Below a delivery robot's doors runs a 3 mm ABS skin, 468 mm wide, which must hang from the front of a metal plate and come off for service. Seen from the drive axle, the skin's inside is bowed at 597 mm radius and lies 445 mm ahead in the middle of its top edge, leaning back 3.2 degrees. That edge is 241.5 mm above the floor in the middle and rises toward the sides. The plate's underside is 244 mm above the floor and its front edge 439 mm ahead. Four M4 screws come down through it, 60 mm either side of the middle at 422 mm and 150 mm either side at 406 mm. Below 212 mm the space is taken. The skin carries ultrasonic sensors, whose bodies stand behind it up to 234 mm above the floor between 164 and 210 mm either side of the middle, and takes knocks from feet; 200 robots are built a year.

A flat rib under the plate can join the two: its front edge is bonded to the skin, and the screws pull it up against the metal. I make it of ABS like the skin, so one adhesive suits both faces, and rout it from 8 mm sheet; a laser would melt and char ABS this thick, and the fumes contain hydrogen cyanide.

That thickness takes heat-set M4 inserts 6 mm long in 5 mm holes, which stand repeated removal better than threads cut in plastic. The front edge follows the skin's bow over a width of 440 mm. It is cut square, so the lean opens the glue line by 8 x tan 3.2° = 0.45 mm toward the bottom, which the adhesive fills. In the middle the skin ends 2.5 mm below the rib's top, so only 5.5 mm of the edge is bonded there; from about 80 mm either side it is the full 8 mm. The rib is 34 mm deep, which leaves 11 mm of material behind the middle pair of holes.

The part in FreeCAD (millimetres):

```python
"""Sill rib. Bonded behind the sill's top edge and screwed under the base plate.

z = 0 is the rib's underside, 236 mm above the floor; y = 0 is the drive axle, and -y is ahead.
"""

import FreeCAD as App
import Part
from FreeCAD import Vector
from math import radians, sqrt, tan

WALL = 3
HALF = 278
LEAN, NOSE = 3.2, -462  # the front leans back from this point on the floor
FRONT_END = (600, 95)
BASE_Z = 244
RIB_T = 8
SILL_RIB, SILL_SCREWS = (440, 34), ((60, -422), (150, -406))
SIDES = (1, -1)
INSERT = (5, 6)  # hole and length of the M4 heat-set insert


def both(*points):
    return [(s * x, *rest) for s in SIDES for x, *rest in points]


def nose_at(z):
    return NOSE + z * tan(radians(LEAN))


def sag(radius, x):
    return radius - sqrt(radius**2 - x**2)


def front(half, nose, end, inset=0):
    """Points along the bowed front and into its round corners, from x = -end to x = end."""
    bow, corner = FRONT_END[0] - inset, FRONT_END[1] - inset
    tip, half = nose + inset, half - inset
    x = (half - corner) * bow / (bow - corner)
    side = tip + corner + sag(bow - corner, half - corner)

    def on_corner(px):
        return px, side - sqrt(corner**2 - (px - half + corner)**2)

    right = [(x, tip + sag(bow, x)), on_corner((x + end) / 2), on_corner(end)]
    left = [(-px, py) for px, py in reversed(right)]
    return [Vector(px, py, 0) for px, py in left + [(0, tip)] + right]


def arcs(points):
    return [Part.Arc(*points[i:i + 3]).toShape() for i in (0, 2, 4)]


nose = nose_at(BASE_Z)
outer = front(HALF, nose, SILL_RIB[0] / 2, WALL)
inner = front(HALF, nose, SILL_RIB[0] / 2, WALL + SILL_RIB[1])[::-1]

outline = Part.Wire(
    arcs(outer)
    + [Part.LineSegment(outer[-1], inner[0]).toShape()]
    + arcs(inner)
    + [Part.LineSegment(inner[-1], outer[0]).toShape()]
)
rib = Part.Face(outline).extrude(Vector(0, 0, RIB_T))

for x, y in both(*SILL_SCREWS):
    rib = rib.cut(Part.makeCylinder(INSERT[0] / 2, RIB_T + 2, Vector(x, y, -1)))

result = rib
Part.show(result)
```
